A driverless pallet truck carries its 28 kg battery on this piece, inside the welded load frame.

Positions are from the fork heel on the truck's centreline: x forward, y across, heights from the battery's underside.
- Fits between two side plates 665 apart, and between a front wall at x 140 and a rear cover whose inner face is at x -33.5.
- A cross wall at x -9 to -4 supports it from below. Its top edge is notched at y ±236, 20 wide and 16 deep, to clear the rear battery screws and their nuts.
- Battery feet: four M8 screws at x -12 and 80, y ±236.
- The cover is held by two M5 screws at y ±220, 21 below the battery's underside, entering from behind.
- Two upright ribs stand on it at y ±22, from x 96 to 140, and push it fore and aft with about 3 kN.
- Three 4 mm sensor leads come up at (110, -300) and run across underneath.
- 200 a year, used indoors.

The battery's weight is modest, so mild steel of 4 mm does. The ribs' 3 kN acts in the plane of the sheet, where it is stiffest. One laser-cut blank with one fold makes the whole piece.

The fold turns the back edge down into a lip that ends 32 mm below the top. It stiffens the free back edge, and gives the cover's two screws a face to enter from behind.

4 mm holds only about three turns of an M8 thread, so the battery's screws go into rivet nuts in 11 mm holes. The cover's M5 nuts sit in 7 mm holes in the lip.

A 20 mm hole passes the leads with a grommet. Five pairs of 6 mm holes along x 110 take cable ties, so that the leads can't hang into the linkage below.

The part in build123d (millimetres):

```python
"""Shelf. Here z is measured from the floor, with the forks lowered: the battery's underside lies at z = 314."""

from functools import cache
from build123d import *

FORK_W = 150
FORK_Y = 267.5
HALF = FORK_Y + FORK_W / 2  # half the width over the forks
FRAME_BACK = -35
FRAME_FRONT = 143
SIDE_T = 10
WALL_T = 3
SHELF_T = 4
COVER_T = 1.5
INNER = HALF - SIDE_T
CHEEK_STEP = 281
COVER_SCREW_Y = 220
COVER_SCREW_Z = 293
SHELF_Z = 314
SHELF_LEAD = (110, -300)
SHELF_LEAD_D = 20
SHELF_TIES = (-200, -90, 90, 200, 300)
BATTERY_X = 34
BATTERY_FEET = (92, 472)
TIE_D = 6
TIE_PITCH = 20
RIVET_HOLE = {3: 5, 5: 7, 6: 9, 8: 11}  # rivet nuts, for sheet that is too thin to tap
SIDES = (-1, 1)


def xy(point):
    return tuple(point)[:2]


def corners(width, height, middle=(0, 0)):
    return [(middle[0] + a * width / 2, middle[1] + b * height / 2) for a in SIDES for b in SIDES]


def outline(points, ease=fillet):
    """A closed outline; a third number rounds or chamfers that corner."""
    with BuildSketch() as sketch:
        Polygon(*[p[:2] for p in points], align=None)
        for x, y, size in (p for p in points if len(p) > 2):
            ease(sketch.vertices().sort_by_distance((x, y, 0))[0], size)
    return sketch.sketch


def strip(points, t, r=None):
    """The section of a folded sheet that lies to the left of a path, with the inner bend radius r."""
    r, path = r or t, [Vector(p) for p in points]
    lefts = [(b - a).normalized().rotate(Axis.Z, 90) for a, b in zip(path, path[1:])]
    near, far = [xy(path[0])], [xy(path[0] + lefts[0] * t)]
    for p, m, n in zip(path[1:], lefts, lefts[1:]):
        outside = m.cross(n).Z > 0
        near.append((*xy(p), r + t if outside else r))
        far.append((*xy(p + (m + n) * (t / (1 + m.dot(n)))), r if outside else r + t))
    return outline([*near, xy(path[-1]), xy(path[-1] + lefts[-1] * t), *far[::-1]])


def pad(plane, sketch, depth, mode=Mode.ADD):
    """Extrudes a sketch from a plane."""
    extrude(plane * sketch, depth, dir=plane.z_dir, mode=mode)


def drill(plane, d, depth, *points):
    """Holes that go into the plane from its outside."""
    with Locations(*[plane.location * Pos(*xy(p)) for p in points or [(0, 0)]]):
        Cylinder(d / 2, depth, align=(Align.CENTER, Align.CENTER, Align.MAX), mode=Mode.SUBTRACT)


def level(z):
    return Plane.XY.offset(z)


BATTERY_POINTS = corners(*BATTERY_FEET, (BATTERY_X, 0))
LIP_POINTS = [(s * COVER_SCREW_Y, COVER_SCREW_Z) for s in SIDES]


@cache
def make_shelf():
    back = FRAME_BACK + COVER_T
    with BuildPart() as shelf:
        pad(Plane.XZ.offset(-INNER), strip([(FRAME_FRONT - WALL_T, SHELF_Z), (back, SHELF_Z), (back, CHEEK_STEP + 1)], SHELF_T), 2 * INNER)
        drill(level(SHELF_Z), RIVET_HOLE[8], SHELF_T, *BATTERY_POINTS)
        drill(level(SHELF_Z), SHELF_LEAD_D, SHELF_T, SHELF_LEAD)
        drill(level(SHELF_Z), TIE_D, SHELF_T, *[(SHELF_LEAD[0] + s * TIE_PITCH / 2, y) for y in SHELF_TIES for s in SIDES])
        drill(Plane.YZ.offset(back + SHELF_T), RIVET_HOLE[5], SHELF_T, *LIP_POINTS)
    return shelf.part


result = make_shelf()
```
